This is the scenery rock under a standing dinosaur; it hides the steel base. Datum: the floor, x to the figure's left, y to the rear, in mm.

- A plywood deck carries it: top at z 286, x −255 to 275, y −712 to 452. Notches round the ankles run out to its sides: x −255 to −147, y −89 to 97, and x 98 to 275, y 222 to 408.
- The steel base has two rails under the deck, 50 mm square: x −260 to −210 and 230 to 280, y −690 to 420, z 59 to 109.
- Two ankle plates, 160 × 120 with 20 mm corners, end level with the rock's top at z 320. Centres are (−222, 4) and (173, 315), long sides 7° off y. Three-toed feet need flat ground around and ahead of them.
- Levelling feet at x −235 and 255, y −610 and 340, set the base 10 mm up or down. They need a spanner, as do their M12 floor anchors at y −565 and 295.
- Forks, 100 × 40, enter from the left at y −380 and 100.
- A hand must reach two sockets at the rear, x 60 and 98, z 141.
- A stop button on the left, y −480, z 190, stays open to use, with its cable gland toward the rear.

Room: 0.9 × 1.7 m. People step on it with 1,000 N. Floors are mopped. 30 a year, no metal moulds.

The deck takes the visitor's weight, so the rock only has to look right and pass the load down. I make it as a shell of rigid polyurethane foam, foamed in a shut mould taken from one master, then painted. Carving thirty a year would cost far more labour.

The top is nominally 34 mm thick, from the deck at 286 to 320. The sides and back are nominally 43 mm, the front 63 mm, but a ledge thins the left side to about 20 mm at z 200, and the ankle's opening does the same to the right side. A step on their rim, outside the deck, is still to be tested; so is one beside the left ankle, where the deck's notch leaves up to 55 mm of the top without support. The hollow tapers by 1° so that the core draws out. The ankle openings widen downward by 1° too, since the right one cuts a groove up the whole side wall, which would grip the core if it were straight. The hollow clears the base's rails by 5 mm a side at their top. With both sides 4 mm further in, it would clear them by only 1 mm, less than foam and welds vary. Facets, ledges and two 9 mm cracks break up the surface, but it stays flat around the ankles and under the toes, as far as it reaches: the outer claws end in the air, about 105 mm past the left edge and 65 mm past the right.

Openings follow the users: 164 × 124 mm at the top for each ankle plate, arches 160 mm wide and 62 mm high at the levelling feet, two of 130 × 62 mm on each side for the forks, and one of 110 × 190 mm for a hand at the sockets. A window of 150 × 84 mm frames the stop button and reaches rearward for its gland. The skirt ends 20 mm above the floor with the feet at their middle setting, which leaves 10 mm at the lowest, clear of mop water. A skirt that ends at 10 mm would stand in the water once the base is lowered by 10 mm.

The forks also need a way out. Their tips must pass under the right rail, and a push too far would drive them through a closed wall just behind it. So the right side has the same two arches as the left.

CAD program (CadQuery, mm):

```python
"""Rock."""

import math

import cadquery as cq

HIP_AT, TRUNK_HEADING = (-20, 120), -83
ROCK_TOP = 320
LEG_Y = 215
ANKLE_X = {"Right": 90, "Left": -170}
TOE_OUT = {"Right": -5, "Left": 14}
SIDES = {"Right": -1, "Left": 1}
ROCK, ROCK_ROOM = (-310, 330, -785, 505, ROCK_TOP), (-267, 287, -722, 462, 286)  # the room's taper leaves 5 mm beside each rail
ROCK_BOSSES = [(-125, -490, 320, 60, 60, 99, 46), (235, -215, 320, 85, 70, 99, 52), (190, -620, 320, 170, 110, 99, 14), (10, -590, 320, 30, 150, 99, -16), (130, -380, 320, 160, 40, 99, -14),
               (0, -785, 238, 400, 60, 24, -34), (260, -785, 285, 120, 60, 30, 16), (-20, -785, 165, 110, 60, 50, 58), (150, -785, 70, 250, 60, 22, -22), (-300, -760, 160, 60, 90, 200, -16),
               (-306, -520, 235, 60, 90, 40, 34), (-306, -200, 130, 60, 260, 25, -14), (326, -100, 200, 60, 400, 25, -18), (326, -720, 290, 60, 80, 40, 12), (-306, 0, 300, 60, 160, 80, 16), (326, 250, 110, 60, 150, 50, 22),
               (326, -330, 50, 60, 170, 70, 45), (-110, 505, 90, 130, 60, 90, 55), (200, 505, 220, 100, 60, 50, 35), (-306, 0, 120, 60, 130, 170, 20)]
ROCK_FACET, ROCK_LAYER, ROCK_ROUGH, ROCK_BATTER = 58, 40, 6, 0.025
ROCK_CRACKS, ROCK_CRACK = [[(15, -60), (95, -305), (190, -445), (290, -550)], [(110, -425), (30, -465), (28, -640), (24, -710), (185, -700)]], (9, 9)  # lines on its top; width and depth
SKIRT_GAP = 20  # the rock lies on the deck, clear of the floor even with the base 10 mm lower
FOOT_ARCH, FORK_ARCH, FORK_Y = (160, 62), (130, 62), (-380, 100)  # a spanner's way to each foot; a fork lift's from the left, under both rails and out at the right
ROCK_ARCH = (110, 190)  # lets a hand reach the sockets
STRATA, STRATA_H = (30, 190, 110), 17  # wavy ledges on the sides
RAIL_X = (-235, 255)
RAIL_Y = (-690, 420)
FOOT_IN = 80
STOP_Y = -480
STOP_Z = 190
STOP_WINDOW = (150, 84)
STOP_WINDOW_SHIFT = 33
SOLE = (160, 120)
SOCKET_AT = (60, 141)
FOOT = dict(d=50, high=23, stud=80, flats=24, hexagon=9, sole=6, lug=45, lug_d=30, anchor=13)  # its stud turns in the base, whose lug takes an M12 floor anchor


def at_floor(x, y, heading=0):
    """A place on the floor, turned to its heading."""
    return cq.Location((x, y, 0), (0, 0, 1), heading)


def rounded(wide, high, radius):
    return cq.Sketch().rect(wide, high).vertices().fillet(radius)


TRUNK = at_floor(*HIP_AT, TRUNK_HEADING)
ANKLE = {side: TRUNK * at_floor(ANKLE_X[side], way * LEG_Y) for side, way in SIDES.items()}


class Chisel:
    """Repeatable random numbers: the Mersenne twister MT19937."""

    def __init__(self, seed):
        size, word = 624, 0xFFFFFFFF
        state = [19650218]
        for i in range(1, size):
            state.append((1812433253 * (state[-1] ^ (state[-1] >> 30)) + i) & word)
        i = 1
        for step in range(2 * size - 1):
            last = state[i - 1] ^ (state[i - 1] >> 30)
            if step < size:
                state[i] = ((state[i] ^ (last * 1664525)) + seed) & word
            else:
                state[i] = ((state[i] ^ (last * 1566083941)) - i) & word
            i += 1
            if i == size:
                state[0] = state[-1]
                i = 1
        state[0] = 0x80000000
        self.state, self.at = state, 0

    def bits(self):
        state, i = self.state, self.at
        following = (i + 1) % 624
        y = (state[i] & 0x80000000) | (state[following] & 0x7FFFFFFF)
        state[i] = state[(i + 397) % 624] ^ (y >> 1) ^ (0x9908B0DF * (y & 1))
        self.at = following
        y = state[i]
        y ^= y >> 11
        y ^= (y << 7) & 0x9D2C5680
        y ^= (y << 15) & 0xEFC60000
        return y ^ (y >> 18)

    def uniform(self, low, high):
        a, b = self.bits() >> 5, self.bits() >> 6
        return low + (high - low) * ((a * 67108864 + b) / 9007199254740992)

    def choice(self, options):
        count = len(options)
        pick = count
        while pick >= count:
            pick = self.bits() >> (32 - count.bit_length())
        return options[pick]


def boulder(size, bosses, treads=()):
    """A chiselled block that stands on the floor; it is flat under each of the treads."""
    x0, x1, y0, y1, top = size
    nx, ny, nz, chisel = round((x1 - x0) / ROCK_FACET), round((y1 - y0) / ROCK_FACET), round(top / ROCK_LAYER), Chisel(top)

    def corner(i, j, k):
        out = cq.Vector((i == nx) - (i == 0), (j == ny) - (j == 0), int(k == nz))
        wander = [chisel.uniform(-0.28, 0.28) * (0 < n < last) for n, last in ((i, nx), (j, ny), (k, nz))]
        p = cq.Vector(x0 + (x1 - x0) * (i + wander[0]) / nx, y0 + (y1 - y0) * (j + wander[1]) / ny, top * (k + wander[2]) / nz)
        rise = sum(height * math.exp(-((p.x - x) / a) ** 4 - ((p.y - y) / b) ** 4 - ((p.z - z) / c) ** 2) for x, y, z, a, b, c, height in bosses)
        rise += STRATA_H * (k < nz and (j > 0 or not treads)) * (0.3 + math.sin(p.z / STRATA[0] + (p.x + p.y) / STRATA[1]) * math.cos((p.x - p.y) / STRATA[2]))
        p = p + out.normalized() * (rise + chisel.uniform(-ROCK_ROUGH, ROCK_ROUGH) + ROCK_BATTER * (top - p.z) - 22 * (out.Length - 1))
        return cq.Vector(p.x, p.y, top) if k == nz and any(math.hypot(p.x - x, p.y - y) < 175 for x, y, _ in treads) else p

    cells = [[(i, j, nz), (i + 1, j, nz), (i + 1, j + 1, nz), (i, j + 1, nz)] for i in range(nx) for j in range(ny)]
    rim = [(i, 0) for i in range(nx)] + [(nx, j) for j in range(ny)] + [(i, ny) for i in range(nx, 0, -1)] + [(0, j) for j in range(ny, 0, -1)]
    cells += [[(*a, k), (*b, k), (*b, k + 1), (*a, k + 1)] for a, b in zip(rim, rim[1:] + rim[:1]) for k in range(nz)]
    facets = [[(*a, 0) for a in rim[::-1]]]
    for a, b, c, d in cells:
        facets += chisel.choice([[(a, b, c), (a, c, d)], [(a, b, d), (b, c, d)]])
    corners = {}
    for facet in facets:
        for at in facet:
            if at not in corners:
                corners[at] = corner(*at)
    faces = [cq.Face.makeFromWires(cq.Wire.makePolygon([corners[at] for at in facet], close=True)) for facet in facets]
    return cq.Workplane(obj=cq.Solid.makeSolid(cq.Shell.makeShell(faces)))


def rock_room(size, arches):
    """An arch: x and y on the floor, its heading, its width and height."""
    x0, x1, y0, y1, top = size
    room = (
        cq.Workplane("XY", origin=((x0 + x1) / 2, (y0 + y1) / 2, -5))
        .placeSketch(rounded(x1 - x0, y1 - y0, 30))
        .extrude(top + 5, taper=1)
    )
    for x, y, heading, (wide, high) in arches:
        arch = cq.Workplane("XY").box(240, wide, 2 * high).edges("|X").fillet(20)
        room = room.union(cq.Workplane(obj=arch.val().moved(at_floor(x, y, heading))))
    return room


def rock_form():
    treads = [(ANKLE[side] * at_floor(0, 0, TOE_OUT[side] + turn) * at_floor(x, 0)).toTuple()[0] for side in SIDES for x, turn in ((0, 0), (260, -20), (260, 20))]
    cracks = cq.Sketch()
    for (xa, ya), (xb, yb) in (run for crack in ROCK_CRACKS for run in zip(crack, crack[1:])):
        cracks = cracks.push([((xa + xb) / 2, (ya + yb) / 2)]).slot(
            math.hypot(xb - xa, yb - ya), ROCK_CRACK[0], math.degrees(math.atan2(yb - ya, xb - xa))
        )
    cracks = cracks.clean()
    window = (
        cq.Workplane("YZ", origin=(RAIL_X[1] + 14, STOP_Y + STOP_WINDOW_SHIFT, STOP_Z))
        .rect(*STOP_WINDOW)
        .extrude(150)
        .edges("|X")
        .fillet(12)
    )
    return (
        boulder(ROCK, ROCK_BOSSES, treads)
        .cut(cq.Workplane("XY", origin=(0, 0, ROCK_TOP - ROCK_CRACK[1])).placeSketch(cracks).extrude(100))
        .cut(window)
    )


def rock_hollows():
    wider = ROCK_TOP * math.tan(math.radians(1))  # at the floor, on each side, so that the core draws out
    hole = (
        cq.Workplane("XY")
        .placeSketch(rounded(SOLE[0] + 4 + 2 * wider, SOLE[1] + 4 + 2 * wider, 20 + wider))
        .extrude(2 * ROCK_TOP, taper=1)
    )
    holes = [cq.Workplane(obj=hole.val().moved(place)) for place in ANKLE.values()]
    arches = [(SOCKET_AT[0], ROCK[3], 90, ROCK_ARCH), *((x, y, 0, FORK_ARCH) for x in ROCK[:2] for y in FORK_Y)]
    arches += [(x, y + way * (FOOT_IN + FOOT["lug"] / 2), 0, FOOT_ARCH) for x in ROCK[:2] for y, way in zip(RAIL_Y, (1, -1))]
    return [rock_room(ROCK_ROOM, arches), *holes]


part = rock_form()
for hollow in rock_hollows():
    part = part.cut(hollow)

result = part.cut(cq.Workplane("XY", origin=(0, 0, SKIRT_GAP)).rect(2000, 2000).extrude(-2 * SKIRT_GAP))
```
